Colour frames drop into the front of a stage light from above, and your part stops them falling out when the light is upside down. Everything is measured from the centre of its hinge pin, which is 2.5 mm thick and runs left to right.

The frames' top edges rest 11.7 mm below the pin. The frames stand between 8.1 and 15.9 mm ahead of it, and two weigh 0.6 kg together. The cover's front face is 7.5 mm ahead. On the left, a fixed hook reaches from 9 to 6.8 mm off centre, its underside 1.3 mm below the pin, between 3.8 and 7.5 mm ahead. A spring pushes your part left with 3 to 7.5 N; a gloved finger slides it 3 mm right, then swings it up. The floor under the pin is 4.2 mm below its centre. Expect rain. 3,000 a year.

This is a loop that hinges, slides and blocks, and one bent wire does all three. I use 2 mm stainless 304, half-hard, which needs no coating that the hook could scrape off.

Each end curls round the pin with a 3 mm inside diameter, loose enough to turn and slide. The legs are 18 mm over their outsides, so the left one lies fully under the hook, with 0.2 mm of play above it. A 3 mm slide frees it by 0.8 mm.

From the pin the legs run forwards to the cover's face, drop along it, and run forwards again 10 mm below the pin. There the wire's underside is 0.7 mm above the frames and crosses both, so neither can lift out. At 20.5 mm ahead the loop turns down in front of the frames and closes, which gives the finger a bar to push. All bends have a 2.5 mm radius on the wire's centre line.

The part in CadQuery (millimetres):

```python
"""Latch."""

from math import cos, radians, sin
import cadquery as cq

FACE_Z = 118
LUG_Z = 131
PIN_Y = 106
PIN_Z = 110.5
LATCH_D, LATCH_HALF, LATCH_BEND, LATCH_STEP_Y, LATCH_TIP_Y = 2, 8, 2.5, 96, 88.5


def latch_path():
    """An eye on the pin, a step round the gel frame, across, and back. The origin is on the pin."""
    front, step = FACE_Z + LATCH_D / 2 - PIN_Z, LATCH_STEP_Y - PIN_Y
    side = [(-LATCH_BEND, 0), (-LATCH_BEND, front), (step, front), (step, LUG_Z - PIN_Z), (LATCH_TIP_Y - PIN_Y, LUG_Z - PIN_Z)]
    points = [(-LATCH_HALF, *p) for p in side] + [(LATCH_HALF, *p) for p in side[::-1]]
    rod = cq.Wire.makePolygon([cq.Vector(*p) for p in points]).fillet(LATCH_BEND)
    eye = [(LATCH_BEND * sin(radians(10)), LATCH_BEND * cos(radians(10))), (LATCH_BEND, 0), (-LATCH_BEND, 0)]
    first = cq.Edge.makeThreePointArc(*[cq.Vector(-LATCH_HALF, *p) for p in eye])
    last = cq.Edge.makeThreePointArc(*[cq.Vector(LATCH_HALF, *p) for p in eye[::-1]])
    return cq.Wire.assembleEdges([first, *rod.Edges(), last])


path = latch_path()
latch = (
    cq.Workplane(cq.Plane(origin=path.positionAt(0), xDir=(1, 0, 0), normal=path.tangentAt(0)))
    .circle(LATCH_D / 2)
    .sweep(cq.Workplane(obj=path))
)

result = latch
```
